- Carries the switchgear, about 5.5 kg, in the top compartment of a cabinet. 40 a year.
- Datum: x from the cabinet's middle, y from its front face.
- It lies on two side rails, 30 wide and centred at x = ±225, with M5 threads at y = 290 and 660. Nothing supports it between them.
- Gear, all held by M4 screws from above:
  - two rails, at x = -190 and 170, y = 298 and 462;
  - two wire ducts, at x = ±150, y = 374 and 552;
  - two drives, at x = -150 and -47, y = 578 and 706;
  - four relays, at x = 30, 77, 124 and 171, y = 591.2 and 638.8.
- Wires come up from two ducts of 25 x 40 against the rails' inner faces (x = ±210): on the right at y = 380, on the left at y = 552.
- Keep within x = ±240 and y = 225 to 720.
- Dry room air. The plate is lifted in by hand.

The plate must be stiff enough over a 420 mm span, hold threads and stay light. I take 3 mm 5052 aluminium, laser-cut to 476 x 488 mm. It weighs 1.8 kg; steel of the same thickness would weigh about 5.4.

With gear and own weight, 72 N in all, it sags about 1 mm between the rails if I ignore the help of its screws. Switchgear doesn't mind that.

The 20 M4 holes are tapped in the plate, a little over four turns each. The gear then goes on from above without nuts. Four clear holes of 5.5 mm take the screws into the side rails.

Two openings of 40 x 50 mm with 8 mm corner radii lie over the wire ducts, with some room round the bundles. Single wires can rub on their rims, at 220 V in the left opening and 24 V or less in the right, and would lose their insulation on sharp laser-cut edges. So both rims of each opening, top and bottom, are rounded by 0.5 mm after cutting.

The model, in CadQuery:

```python
"""Electrics plate. The origin is the middle of its top face, at x = 0 and y = 472 in the cabinet; z points up."""

import cadquery as cq


def paired(*points):
    """Each point on the left and on the right."""
    return [(side * x, y) for x, y in points for side in SIDES]


SIDES = (-1, 1)
CLEAR = {3: 3.4, 4: 4.5, 5: 5.5, 6: 6.6, 8: 9, 10: 10.5}
WIDTH, DEPTH = 500, 760
SKIN = 10
INNER_X = WIDTH / 2 - SKIN
TUBE = 30
POST_X = INNER_X - TUBE / 2
BAY_X = INNER_X - TUBE
TOP_SCREWS = (290, 660)
PLATE, PLATE_Y = (476, 488, 3), 472
DIN_Y, DIN_L, DIN_X = (298, 462), 380, -10
DUCT_Y = (374, 552)
DUCT_SCREWS = (-150, 150)
SIGNAL_RISER_Y = DEPTH / 2
POWER_RISER_Y = DUCT_Y[1]
DRIVES, DRIVE_SCREWS = [(-150, 642), (-47, 642)], [(0, -64), (0, 64)]
RELAYS = [(30 + 47 * n, 615) for n in range(4)]
RELAY_SCREWS = [(0, -23.8), (0, 23.8)]


def plate_screws():
    """(x, y) of the M4 screws in the electrics plate, by the thickness that each holds."""
    return {1: [(DIN_X + side * (DIN_L / 2 - 10), y) for y in DIN_Y for side in SIDES], 1.5: [(x, y) for y in DUCT_Y for x in DUCT_SCREWS],
            3: [(x + u, y + v) for units, screws in ((DRIVES, DRIVE_SCREWS), (RELAYS, RELAY_SCREWS)) for x, y in units for u, v in screws]}


risers = (
    cq.Workplane("XY")
    .pushPoints([(BAY_X - 16, SIGNAL_RISER_Y - PLATE_Y), (16 - BAY_X, POWER_RISER_Y - PLATE_Y)])
    .rect(40, 50)
    .extrude(-PLATE[2])
    .edges("|Z")
    .fillet(8)
)

plate = (
    cq.Workplane("XY")
    .rect(*PLATE[:2])
    .extrude(-PLATE[2])
    .edges("|Z")
    .fillet(4)
    .cut(risers)
    .faces("|Z")
    .edges(cq.selectors.BoxSelector((-POST_X, -POST_X, -POST_X), (POST_X, POST_X, POST_X)))  # the openings' rims, top and bottom
    .fillet(0.5)  # spares the wires' insulation
    .pushPoints(paired(*[(POST_X, y - PLATE_Y) for y in TOP_SCREWS]))
    .hole(CLEAR[5])
    .pushPoints([(x, y - PLATE_Y) for screws in plate_screws().values() for x, y in screws])
    .hole(4)
)

result = plate
```
